Under the boom of a glass manipulator hangs a long electric actuator of about 10 kg. It is pinned at the rear, and its tube needs a support 795 mm ahead of that pin, so that its weight doesn't hang on the extended rod. This block is the upper half of that support.

From the actuator's axis, the boom's flat underside is 46 mm up. The tube is 50 high and 44 wide, and must stay free to settle by a few tenths. A U-shaped strap, 25 wide, comes up round the tube from below. Its legs are 45 apart inside and must be held at 35 above the axis, and it has to come off for service. One per machine, 150 a year, outdoors.

The load is only the actuator's weight and some jolts, so the block is plain S235, shaped by what it touches. It is 45 mm wide, to fill the strap, and 20.5 high. That leaves 0.5 over the tube, so the actuator is steadied and not pinched.

Cut from 25 mm plate, it has the strap's width without any machining. The laser cuts the 45 × 20.5 face, and the block is welded under the boom, along its front and rear edges only. The strap's legs lie against its sides to within 3 mm of the boom, and a fillet there would hold them off.

A single M6 thread runs right across it, 11 mm below the boom, and takes a screw from each side. It is tapped before welding, while the block is loose. Afterwards the boom, 120 wide, overhangs each side by 37.5 mm and stops the tap's holder: to pass right through, the tap would have to reach 82.5 mm, and the usual M6 tap is 80 long in all. A spare screw in each end keeps spatter out of the thread during welding. With two screws out, the strap drops off.

CAD program (CadQuery, mm):

```python
"""Hanger block, drawn where it sits in the machine with the boom level.

x runs across the boom and z along it, from the middle of the block; y is the height above the floor, with the actuator's axis at 1197.
"""

import cadquery as cq

ACTUATOR_TUBE = (50, 44)
TELESCOPE_PIN = (1020, 1197)
BOOM_Z = 1303
BOOM_W = 120
HANGER_W = 25

HANGER_TOP = BOOM_Z - BOOM_W / 2
HANGER_SCREW_Z = HANGER_TOP - 11


def make_hanger_block():
    half, low = ACTUATOR_TUBE[1] / 2 + 0.5, TELESCOPE_PIN[1] + ACTUATOR_TUBE[0] / 2 + 0.5
    return (
        cq.Workplane("XY", origin=(0, low, 0))
        .box(2 * half, HANGER_TOP - low, HANGER_W, centered=(True, False, True))
        .faces(">X")
        .workplane(origin=(half, HANGER_SCREW_Z, 0))
        .hole(6)
    )


result = make_hanger_block()
```
